The front axle of a robot rocks about a lengthwise axis and has to be stopped at 10° each way. One block on each side of the hull does that; 20 are needed a year. Heights and side distances are from the rocking axis.

- The block hangs under a hull bar 25 mm wide. The bar's underside is 113 mm up and its midline 134.5 mm out.
- The bar has two M6 threads on its midline, 22 mm apart lengthwise.
- The axle's flat aluminium top plate is 66 mm up when level. It must meet the block at 10° of swing.
- The plate strikes with up to 1.5 kN and must not be dented.
- Nothing but the block may touch the plate.
- Mud and water get in.

At 10° the plate arrives tilted, so a square block would meet it with one edge. The lower face is therefore cut at 10°. The plate's height at that angle is (66 + x sin 10°) / cos 10°, where x is the distance out. This makes the block 24.5 mm deep at its inner edge, 122 mm out, and 20.1 mm at its outer edge, 147 mm out.

It is sawn from 6061-T6 flat bar with one slanted end, then drilled, counterbored and anodised. The width follows the hull bar at 25 mm. The length of 40 mm gives both screws room.

The screw heads sit in 10.5 mm counterbores that leave 10 mm under the head. A 6 mm high head then ends 16 mm down, at least 4 mm inside the striking face. About 840 mm² of face remains, so 1.5 kN presses with 1.8 MPa.

The model, in build123d:

```python
"""Stop block.

The origin is on the underside of the hull bar, midway between the two screws: 113 mm above the rocking axis and 134.5 mm out from it.
x points outward, y lengthwise and z up.
"""

import math
from build123d import *

TYRE_D = 490
AXLE_Z = TYRE_D / 2
ROCK = 10  # swing of the front axle each way
COUNTERBORE_D = 10.5
CHEEK = 116
SPRING_PLATE_T = 8
STOP_BLOCK_L, STOP_BLOCK_PITCH, STOP_BLOCK_GRIP = 40, 22, 10
HULL_W = 300
SHEET = 3
WALL_X = HULL_W / 2 - SHEET
BULKHEAD_TOP = 383
STOP_BAR = 25
STOP_X = WALL_X - STOP_BAR / 2
CLEAR = {3: 3.4, 4: 4.5, 5: 5.5, 6: 6.6, 8: 9, 10: 11}
DOWN = (Align.CENTER, Align.CENTER, Align.MAX)
CUT = Mode.SUBTRACT


def sin(degrees):
    return math.sin(math.radians(degrees))


def cos(degrees):
    return math.cos(math.radians(degrees))


def outline(points, plane=Plane.XY, corner=0):
    with BuildSketch(plane) as sketch:
        with BuildLine():
            Polyline(*points, close=True)
        make_face()
        if corner:
            fillet(sketch.vertices(), corner)
    return sketch.sketch


def holes(d, points, z, depth=None):
    """Holes down from the face at z; to z = 0 if no depth is given."""
    with Locations(*[(*p, z) for p in points]):
        Cylinder(d / 2, depth or z, align=DOWN, mode=CUT)


SIDES = (1, -1)
STOP_BLOCK_HOLES = [(0, s * STOP_BLOCK_PITCH / 2) for s in SIDES]
STOP_RISE = BULKHEAD_TOP - STOP_BAR - AXLE_Z  # from the rocking axis up to the stop bars


def stop_depth(x):
    """How far the axle's upper plate stays below the stop bar, this far out from the bar's middle, at the end of its swing."""
    return STOP_RISE - (CHEEK / 2 + SPRING_PLATE_T + (STOP_X + x) * sin(ROCK)) / cos(ROCK)


half = STOP_BAR / 2
with BuildPart() as part:  # the plate meets its whole face
    extrude(outline([(-half, 0), (-half, -stop_depth(-half)), (half, -stop_depth(half)), (half, 0)], Plane.XZ), STOP_BLOCK_L / 2, both=True)
    holes(CLEAR[6], STOP_BLOCK_HOLES, 0, STOP_BLOCK_GRIP)
    holes(COUNTERBORE_D, STOP_BLOCK_HOLES, -STOP_BLOCK_GRIP, STOP_BAR)

result = part.part
```
